- Fixed half of a clamp for welding torches of 18 to 30 mm, on a stem that lets the torch tilt.
- x runs along the stem; the torch lies along z.
- A clamping ring, bore 28, holds the stem from x = −21 to 16. The stem must turn in it and not slip through.
- Moving jaw: 66 × 32 mm, with a vee 28 wide and 7 deep.
- Two M10 eye bolts on the moving jaw, at y = ±25.5, pass through this part. Nuts behind it, 16 across flats, pull 1 kN each. With the jaws shut, the bolts' tips reach 55 mm behind the gripping face and must miss the ring.
- Spatter and torch heat.
- 1,000 a year.

I cast tube and jaw in one piece of A356 and machine only the seat and the two bolt holes. The seat is 27.94 mm for the 28 ring, and a 32 mm collar at x = 16.2 stops the stem from sliding through. A 22 mm bore keeps the walls near 3 mm, which saves weight at the end of the arm and feeds evenly in casting.

The bolts decide the length. With the gripping face at x = 74 their tips end at 19, 3 mm clear of the ring. The nuts' corners pass the 28 mm tube by 2.3 mm.

The jaw matches the moving one: 66 × 32, with the same vee, rounded to 6 mm at its floor. It is 15 thick, which leaves 8.7 behind the vee. An 18 mm torch bears 4 mm from the middle, so the bending is 1,000 × 21.5 N mm and the stress 53 MPa, even without the tube's support.

The part in CadQuery (millimetres):

```python
"""Torch stem."""

import cadquery as cq

TUBE_PLAY = 0.06
TUBE_EDGE = 0.3
WAX_R = 0.8  # fillets
STEM_D = 28
RING_START = -21
RING_END = 16
JAW_BACK = 59
JAW_FACE = 74
JAW_CORNER_R = 1.2
JAW_L = 66
JAW_H = 32
JAW_VEE_W = 28
JAW_VEE_DEPTH = 7
JAW_VEE_R = 6
STEM_START = RING_START - 0.5
STEM_SHOULDER = RING_END + 0.2
STEM_COLLAR_D = JAW_H
STEM_COLLAR_L = 3
STEM_BORE = 22
JAW_BOLT_Y = (-25.5, 25.5)
JAW_HOLE = 10.5


def turned(*corners):
    """A profile of places along x and radii, revolved about x."""
    return cq.Workplane("XZ").polyline(corners).close().revolve(360, (0, 0, 0), (1, 0, 0))


def jaw_block():
    """Its vee opens on the plane x = JAW_FACE."""
    vee_tip = JAW_FACE - JAW_VEE_DEPTH
    vee = (
        cq.Workplane("XY")
        .polyline([(JAW_FACE, -JAW_VEE_W / 2), (JAW_FACE, JAW_VEE_W / 2), (vee_tip, 0)])
        .close()
        .extrude(JAW_H, both=True)
    )
    return (
        cq.Workplane("XY", origin=((JAW_BACK + JAW_FACE) / 2, 0, 0))
        .box(JAW_FACE - JAW_BACK, JAW_L, JAW_H)
        .edges("|Z and <X")
        .fillet(JAW_CORNER_R)
        .edges("(>Z or <Z) and (not >X)")
        .fillet(WAX_R)
        .cut(vee)
        .edges(cq.selectors.NearestToPointSelector((vee_tip, 0, 0)))
        .fillet(JAW_VEE_R)
    )


def torch_stem():
    """A tube along x with a collar, ending in the fixed jaw."""
    r, seat, bore, collar = STEM_D / 2, (STEM_D - TUBE_PLAY) / 2, STEM_BORE / 2, STEM_COLLAR_D / 2
    back = STEM_SHOULDER + STEM_COLLAR_L
    tube = turned(
        (STEM_START, 0),
        (STEM_START, seat - TUBE_EDGE),
        (STEM_START + TUBE_EDGE, seat),
        (STEM_SHOULDER, seat),
        (STEM_SHOULDER, collar),
        (back, collar),
        (back, r),
        (JAW_BACK + 1, r),
        (JAW_BACK + 1, 0),
    )
    cavity = (
        turned((STEM_START, 0), (STEM_START, bore), (JAW_BACK, bore - 0.5), (JAW_BACK, 0))
        .edges(">X")
        .fillet(3)
    )
    # both edges of the collar's back, and the tube's root on the jaw
    return (
        jaw_block()
        .union(tube)
        .edges("%CIRCLE")
        .filter(lambda e: min(abs(e.Center().x - x) for x in (back, JAW_BACK)) < 0.001)
        .fillet(WAX_R)
        .cut(cavity)
    )


bolt_holes = (
    cq.Workplane("YZ", origin=(JAW_BACK, 0, 0))
    .pushPoints([(y, 0) for y in JAW_BOLT_Y])
    .circle(JAW_HOLE / 2)
    .extrude(JAW_FACE - JAW_BACK)
)

result = torch_stem().cut(bolt_holes)
```
